Cables hang from five glands in the floor of the control cabinet. Their weight, and any tug on them, must not reach the glands. Please give us a crosspiece below the floor to which each cable can be tied.

It spans the 634 mm between the two steel legs of the cabinet, with its middle 120 mm below the floor. The glands stand in one row, 80 mm apart, the third one midway between the legs. The cables are 14 to 16 mm thick and should drop straight from their glands. The face they lie against is therefore 7.6 mm in front of the row.

Three glands are in use from the start. The customer's supply and remote start take the other two on site.

Reckon with a downward pull of 200 N on any one cable. The air is damp and salty at times. Yearly need: 100.

A flat strip on edge is enough: 634 × 50 × 4.76 mm, laser cut from S235, welded between the legs and powder coated with the cabinet.

Standing on edge, it is deep in the direction of the pull. With 200 N at mid-span and the ends counted as free, the stress at a slot is 200 × 634 / 4 / 1,856 = 17 MPa. The same strip laid flat would be more than ten times weaker.

Each gland has a pair of upright slots below it, 20 × 6 mm and 22 mm apart. A cable tie goes in through one slot and back through the other, round the 16 mm of metal between them. It grips the cable and can't wander along the strip. Above and below the slots 15 mm of metal remains.

All five pairs are cut from the start, so nobody has to drill through the coating on site.

The model, in FreeCAD:

```python
"""Tie bar.

The origin is the middle of the strip, 120 mm below the cabinet's floor and 10 mm in front of the row of glands.
x runs along the strip and z up; the cables lie against the face toward +y.
The glands' y counts from the front of the cabinet and their z from the ground; only their x is used here.
"""

import FreeCAD as App
import Part
from FreeCAD import Vector

STRAP = 4.76
TIE_SLOT = (20, 6)
TIE_SPAN = 22
CABINET_W = 634
CONTROL_BOX_Z = (1200, 1750)
CONTROL_GLANDS = [(80 * k, 150, CONTROL_BOX_Z[0]) for k in range(-2, 3)]
TIE_BAR = (STRAP, 50)


def slot(x, y, depth):
    """A slot upright along z, centred on x, cut from y over the depth."""
    length, width = TIE_SLOT
    r = width / 2
    h = length / 2 - r
    a, b = Vector(x + r, y, -h), Vector(x + r, y, h)
    c, d = Vector(x - r, y, h), Vector(x - r, y, -h)
    edges = [
        Part.LineSegment(a, b).toShape(),
        Part.Arc(b, Vector(x, y, h + r), c).toShape(),
        Part.LineSegment(c, d).toShape(),
        Part.Arc(d, Vector(x, y, -h - r), a).toShape(),
    ]
    return Part.Face(Part.Wire(edges)).extrude(Vector(0, depth, 0))


def tie_slots(centres, y, depth):
    """A pair of slots astride each centre, for a bundle that runs along z."""
    return [slot(x + side * TIE_SPAN / 2, y, depth) for x in centres for side in (-1, 1)]


thickness, height = TIE_BAR
strip = Part.makeBox(CABINET_W, thickness, height, Vector(-CABINET_W / 2, -thickness / 2, -height / 2))
strip = strip.cut(tie_slots([x for x, _, _ in CONTROL_GLANDS], -thickness / 2, thickness))

result = strip
Part.show(result)
```
